A 38 mm welding lead runs through a robot's hollow elbow, and must be kept off a 10.5 mm motor cable coiled loosely round it. Distances are measured backward from the forearm's rear face. The forearm has a 54 mm socket 20 mm deep, with a 50 mm bore behind it. A plastic bush with a 55.4 mm bore gives support from 103 to 117 mm. From 117 to 227 mm a sleeve with an 80 mm bore surrounds the cable, which is coiled behind it, and at 261 to 265 mm a fixed cover has a 57 mm hole to pass through. The piece turns with the forearm by 200° each way, and carries only the lead's weight and rubbing. Need: 800 a year.

The cable sets the outside. In an 80 mm sleeve, a 55 mm pipe leaves 12.5 mm for a cable of 10.5 mm to pass forward from its coil. A 50 mm bore matches the forearm's and gives the lead 6 mm all round, with a wall of 2.5 mm.

It is turned from 6061, light and stiff enough for a pipe held at one end and steadied in the bush. The length of 289 mm takes it through the cover's hole and 4 mm beyond, with 1 mm of clearance as it turns.

The front 22 mm is reduced to 54.09 mm for a light press fit. The socket is only 20 mm deep, so the step stays 2 mm clear and the pipe seats on its end. A chamfer there starts it in the socket.

The rear mouth is rounded to a 1 mm radius, because the lead enters there and rubs as the pipe turns, and a sharp bore edge can cut through its insulation. The outer edge gets the same radius, which leaves 0.5 mm of the 2.5 mm wall flat between them.

The part in CadQuery (millimetres):

```python
"""Guide pipe. Its z runs forward from its rear end, which lies 269 mm behind the forearm's rear face."""

import cadquery as cq

LEAD_IN = 0.5  # chamfer on seats, spigots and shaft ends
PRESS = 0.09  # a pressed tube is this much over its bore
FOREARM_X = 347
PIPE_D, PIPE_X, PIPE_SEAT = 54, 78, 20
WRIST_BORE = 50


def make_guide_pipe():
    length = FOREARM_X + PIPE_SEAT - PIPE_X
    return (
        cq.Workplane("XY")
        .circle((PIPE_D + 1) / 2)
        .extrude(length - PIPE_SEAT - 2)
        .faces(">Z")
        .workplane()
        .circle((PIPE_D + PRESS) / 2)
        .extrude(PIPE_SEAT + 2)
        .faces(">Z")
        .workplane()
        .hole(WRIST_BORE)
        .faces(">Z")
        .edges()
        .chamfer(LEAD_IN)
        .faces("<Z")
        .edges()
        .fillet(1)  # the welding lead rubs on this mouth
    )


result = make_guide_pipe()
```
